Radiometers ride on two upright rails, one each side of a sun tracker's frame, five to a rail, 3.2 kg each. Each instrument has a neck 26 mm in diameter and 32 mm long between shoulders, and must lie square to the rail without being adjusted. An M5 U-bolt with legs 31 mm apart pulls it in. Heads are up to 80 mm across.

Datum is the rail's mid-length, and the face toward the frame. The frame's plate lies against the rail's front, with M5 screws at -58, 0 and 58 along the rail, 11 mm out from that face. Two M6 bolts come through the face itself at ±44, 16 mm behind the plate. Nothing else holds it.

It works outdoors in sun and rain, and we need 50 a year.

The neck's 32 mm between shoulders sets the rail's width. A channel of that width, with its back to the frame, gives two flanges to cradle the neck and a web for the U-bolt. I saw it from 6063 section, 48 mm deep with 3 mm walls, so no die is needed. Left at 32 mm, though, the rail would have no play between the shoulders, and a section even 0.1 mm over size wouldn't go in. So the rear flange, the one without M5 holes, is milled on its outside until the rail is 31.5 mm wide. That flange is then 2.5 mm thick.

Notches are 108 mm apart, which leaves 28 mm between 80 mm heads and makes the rail 514 mm long. They are 90 degree Vs, milled through both flanges in one pass, so every neck lies square. A 26 mm tube touches such a V 9.2 mm out from its middle. The notch is 9.5 mm deep and as much to each side, so the contact stays just on its flanks.

The two instruments beyond the last screw bend the rail with 31 N x (158 + 50) mm = 6.5 Nm, little for this section. U-bolt holes lie 15.5 mm either side of each notch. Further 6.6 mm holes in the flanges lie midway between notches and near both ends.

CAD program (CadQuery, mm):

```python
"""Instrument rail."""

import cadquery as cq

RAIL = (48, 32, 3)
RAIL_L = 514
NOTCH_PITCH = 108
NOTCH_DEPTH = 9.5
NOTCHES = [k * NOTCH_PITCH for k in range(-2, 3)]
RAIL_HOLE_X = 29
RAIL_END_HOLE = 246
RAIL_SCREW_X = 11
RAIL_SCREW_Z = (-58, 0, 58)
RAIL_BOLT_Z = (-44, 44)
RADIOMETER_D = 26
NECK_PLAY = 0.5                      # between the neck's shoulders, milled off the rear flange
CLEAR = {2: 2.4, 3: 3.4, 4: 4.5, 5: 5.5, 6: 6.6, 8: 9, 10: 11, 12: 13.5}


def make_instrument_rail():
    """A channel on its back; five V notches in both flanges cradle the instruments' tubes."""
    h, w, t = RAIL
    floor = cq.Workplane("XY")
    middle = cq.Workplane("XZ")
    front = cq.Workplane("XZ", origin=(0, -w / 2, 0))

    rail = cq.Workplane("XY").box(RAIL_L, w, h, centered=(True, True, False))
    rail = rail.cut(
        cq.Workplane("XY", origin=(0, 0, t)).box(RAIL_L, w - 2 * t, h, centered=(True, True, False))
    )
    rail = rail.cut(
        cq.Workplane("XY", origin=(0, w / 2 - NECK_PLAY, 0))
        .box(RAIL_L, NECK_PLAY, h, centered=(True, False, False))
    )
    rail = rail.cut(
        middle.pushPoints([(x, h) for x in NOTCHES]).polygon(4, 2 * NOTCH_DEPTH).extrude(w, both=True)
    )

    radiometer_holes = [(x + s * (RADIOMETER_D + 5) / 2, 0) for x in NOTCHES for s in (-1, 1)]
    rail = rail.cut(floor.pushPoints(radiometer_holes).circle(CLEAR[5] / 2).extrude(t))

    flange_holes = [(x + NOTCH_PITCH / 2, RAIL_HOLE_X) for x in NOTCHES[:-1]]
    flange_holes += [(s * RAIL_END_HOLE, RAIL_HOLE_X) for s in (-1, 1)]
    rail = rail.cut(middle.pushPoints(flange_holes).circle(CLEAR[6] / 2).extrude(w, both=True))

    screw_holes = [(x, RAIL_SCREW_X) for x in RAIL_SCREW_Z]
    rail = rail.cut(front.pushPoints(screw_holes).circle(CLEAR[5] / 2).extrude(-t))

    bolt_holes = [(x, 0) for x in RAIL_BOLT_Z]
    return rail.cut(floor.pushPoints(bolt_holes).circle(CLEAR[6] / 2).extrude(t))


result = make_instrument_rail()
```
